Please insulate the left half of a horizontal steam chamber, from its bottom line to its top line. The chamber is 386 mm outside and reaches 134 °C. Heaters strapped underneath reach 160 °C, and with their straps stand out to radius 197.7 mm.

Distances run back from the front plate's face. The heaters start at 65 mm and the rear head ends at 757 mm. Sockets of 22 mm stand on the top line at 210, 385, 565 and 620 mm, and on the bottom line at 585 and 620 mm. Heater terminals of 20 mm leave the bottom line at 140, 305 and 470 mm. A 3 mm cradle plate supports the chamber from 645 mm, up to 45 degrees from the bottom. Its tips are 8 mm wide and reach 46.6 degrees.

Two band clamps, at 245 and 440 mm, hold the insulation. The base lies 245 mm below the axis. Heat loss through this half should stay below 300 W. 600 a year.

Ceramic fibre board stands 160 °C easily and keeps its shape under band clamps. It is vacuum-formed as a half cylinder, and its openings are then cut under dust extraction. A flat board is too rigid to bend: at this radius its outside would stretch by 3% and crack.

The inside radius is 198 mm, just clear of the heater straps. The board is 12 mm thick. With an assumed conductivity of 0.07 W/m K and 95 K across it, it loses about 550 W/m². This half has 0.44 m², so the loss is about 245 W.

It runs from 64 to 758 mm, so it covers the heaters and the rear head. Sockets and terminals lie on the seam lines, so each needs only a half notch, 23 mm long and about 11 mm deep. The jacket can then be pushed on from the side with every socket already welded. The cradle gets a slot 12 mm long that reaches 50 degrees up, 3.4 degrees past the metal.

The part in OpenSCAD (millimetres):

```openscad
// Left jacket. y runs back from the front plate's face and z points up;
// the chamber's axis lies at x = -77, z = 290.

$fn = 360;

BOTTOM = 40;
TOP = 540;
MID = (BOTTOM + TOP) / 2;
HEAVY = 3;
XC = -77;
BORE = 190;
SHELL_T = 3;
SHELL_R = BORE + SHELL_T;
PORTS = [  // degrees from the bottom, y
    [0, 620],    // water
    [0, 585],    // electrode
    [90, 120],   // gauge
    [90, 160],   // bolt
    [90, 305],   // transducer
    [180, 210],  // probe 1
    [180, 385],  // probe 2
    [180, 565],  // vent
    [180, 620],  // safety
];
CRADLE_Y = 645;
CRADLE_ARC = 45;
HEATERS = [140, 305, 470];
HEATER_T = 4;
JACKET_R = SHELL_R + HEATER_T + 1;
JACKET_T = 12;
JACKET_Y = [64, 758];

// Part of a sleeve round the chamber.
module sector(r, t, angles, ys) {
    translate([XC, 0, MID])
        rotate([-90, 0, 0])
            rotate([0, 0, 90 - angles[1]])
                rotate_extrude(angle = angles[1] - angles[0])
                    translate([r, ys[0]])
                        square([t, ys[1] - ys[0]]);
}

// angle, y, half angle, length
WINDOWS = [
    for (port = PORTS) [port[0], port[1], 3.3, 23],
    for (y = HEATERS) [0, y, 3.3, 23],
    [0, CRADLE_Y + HEAVY / 2, CRADLE_ARC + 5, 12],
];
LEFT = -90;
middle = LEFT;

difference() {
    sector(JACKET_R, JACKET_T, [middle - 90, middle + 90], JACKET_Y);
    for (w = WINDOWS)
        sector(JACKET_R - 1, JACKET_T + 2,
               [w[0] - w[2], w[0] + w[2]],
               [w[1] - w[3] / 2, w[1] + w[3] / 2]);
}
```
